Two levers tip a ring gripper between upright and flat, and we need that lever. Take the gripper's upright position, with y towards the ring and z up from the tilt axis. A 30 mm pivot pin lies at (0, 0), and a 20 mm shaft for the air cylinders at (113, 222.5). Each cylinder pulls with up to 5.2 kN, in a direction that turns as the gripper tilts.

The gripper hangs from a rectangular tube with 8 mm corner radii, which the lever is welded to. The tube's rear face is at y = 149 and its top at z = 60; it is 80 mm deep and 120 mm high. The two levers stand 175 mm apart inside, and both pins must run true through the pair. Sixty a year, used indoors.

The cylinder's pull swings round as the gripper tilts, so the lever has to be stiff in every direction of its own plane. A triangle does that: pivot, shaft and tube are its corners.

I cut it from 15 mm S355. At the shaft this gives 5,200 / (20 × 15) = 17 MPa of bearing pressure. A window takes out the middle and leaves two legs about 50 mm wide, which carry only some 10 MPa. The lever is sized for stiffness and for a good length of bore.

The lower corner fits into the angle of the tube, against its rear face and over most of its top. Seams on two faces take moments better than one line would.

The outline is laser-cut. Both pivot holes are drilled and reamed through the pair after welding, because heat would spoil any alignment made before. Ends are rounded, 38 mm at the pivot and 30 mm at the shaft.

CAD program (OpenSCAD, mm):

```openscad
// Tilt lever. x is the brief's y plus 10, so the pivot pin lies at (10, 0); y is the brief's z.

$fn = 96;

TILT_Y = 10;
PIN_D = 30;
PLATE_T = 6;
LEVER_PIN = [123, 222.5];
SHAFT_D = 20;
LEVER_T = 15;
LEVER_HUB = 38;
LEVER_WINDOW = [[55, 45, 10], [135, 45, 10], [160, 95, 15], [122, 172, 8]];
FRAME_Y = 245;
CROSS_H = 120;
CROSS_D = 80;
CROSS_WALL = 4;

CROSS_Y = FRAME_Y - PLATE_T - CROSS_D;

function xy(p) = [p[0], p[1]];
function unit(v) = v / norm(v);

// The points of one corner: itself, or an arc if it has a radius.
function stops(before, corner, after) =
    len(corner) < 3 ? [corner] :
    let (
        point = xy(corner),
        r = corner[2],
        back = unit(xy(before) - point),
        ahead = unit(xy(after) - point),
        half = acos(back * ahead) / 2,
        centre = point + unit(back + ahead) * r / sin(half),
        start = point + back * r / tan(half) - centre,
        from = atan2(start[1], start[0]),
        sweep = 180 - 2 * half,
        turn = -sign(cross(back, ahead)) * sweep,
        steps = ceil($fn * sweep / 360)
    )
    [for (i = [0:steps]) centre + r * [cos(from + turn * i / steps), sin(from + turn * i / steps)]];

// A face inside corners [x, y] or [x, y, radius].
module outline(corners) {
    n = len(corners);
    polygon([
        for (i = [0:n - 1])
            for (p = stops(corners[(i + n - 1) % n], corners[i], corners[(i + 1) % n])) p
    ]);
}

module hole(d, place) {
    translate(place) circle(d = d);
}

linear_extrude(LEVER_T)
    difference() {
        outline([
            [-56, -LEVER_HUB, LEVER_HUB],
            [CROSS_Y, -LEVER_HUB],
            [CROSS_Y, CROSS_H / 2, 2 * CROSS_WALL],
            [228, CROSS_H / 2],
            [128, 288, 30]
        ]);
        outline(LEVER_WINDOW);
        hole(PIN_D, [TILT_Y, 0]);
        hole(SHAFT_D, LEVER_PIN);
    }
```
